Under the belly of a small driving toy, a child's finger moves this piece to work a slide switch inside. Heights are from the inner face of the toy's floor; lengths run backward from the switch knob's middle at "on".

- Floor: 1.2 thick, its underside 2.6 above the paper. It has a slot 2.6 wide, from -6.1 to 2.9, widened to 3.8 between -3.5 and -1.3.
- Switch: glued in after this piece, with its face at height 1.6. The knob is 1.5 square, reaches 2 down from that face, and travels from 0 (on) to -2 (off).
- The piece follows the knob both ways and can't fall out once the switch is in.
- It keeps at least 1 mm above the paper, and must not catch on creases.
- 200,000 a year.

No screw or snap is needed if the switch itself locks the piece in. Two wings, 3.7 mm across in all, pass up through the wide part of the slot. The piece then slides back until its fork lies under the knob. With the switch glued in, the knob allows only 2 mm of travel, and the wings stay 0.1 mm short of the wide part even at "off".

The fork's gap is 1.6 mm for the 1.5 mm knob, which reaches 1.4 mm into it. The wings' head is 1 mm thick and leaves 0.6 mm under the switch, enough for the remains of the moulding gate.

Below the floor lies a cap, 9 x 5.6 mm and 1 mm thick, with 0.1 mm of play. It ends 1.5 mm above the paper, and both its ends are ramped over 1.2 mm, so a crease slides under. I mould it in ABS, parted along the middle, so that no slide is needed.

The part in CadQuery (millimetres):

```python
"""Slider. The switch's cap; z = 0 lies on the floor. Its wings go up through a keyhole ahead of its travel, and the knob in its fork then keeps it from going back."""

import cadquery as cq

LEDGE = 1.0
FIT = 0.1
LEAD_IN = 0.3
SIDE = "XZ"  # side outlines are drawn here
KEEL_Z = 2.6
FLOOR_Z = 3.8
SWITCH = (8.6, 3.7, 3.5)
KNOB = 1.5
KNOB_L = 2
SLIDER, SLIDER_RAMP = (9, 5.6, 1), 1.2  # its cap is ramped, and thin enough to stay 1.5 above the paper
WINGS, FORK_W = (2, SWITCH[1], 1), 2.4  # the head of its rear prong, between floor and switch, and the width of its fork
FORK = (-(KNOB + FIT) / 2 - LEDGE, (KNOB + FIT) / 2 + WINGS[0])


def about(middle, size):
    return middle - size / 2, middle + size / 2


def block(x, y, start, end):
    """A block over the spans x and y, drawn along z."""
    return (
        cq.Workplane("XY", origin=(sum(x) / 2, sum(y) / 2, start))
        .rect(x[1] - x[0], y[1] - y[0])
        .extrude(end - start)
    )


length, width, thick = SLIDER
top = KEEL_Z - FIT - FLOOR_Z
half = [(length / 2, top), (length / 2, top - LEAD_IN), (length / 2 - SLIDER_RAMP, top - thick)]

result = (
    cq.Workplane(SIDE)
    .polyline(half + [(-x, z) for x, z in reversed(half)])
    .close()
    .extrude(width / 2, both=True)
    .union(block(FORK, about(0, FORK_W), top, WINGS[2]))
    .union(block((FORK[1] - WINGS[0], FORK[1]), about(0, WINGS[1]), 0, WINGS[2]))
    .cut(block(about(0, KNOB + FIT), about(0, WINGS[1]), WINGS[2], WINGS[2] - KNOB_L))
)
```
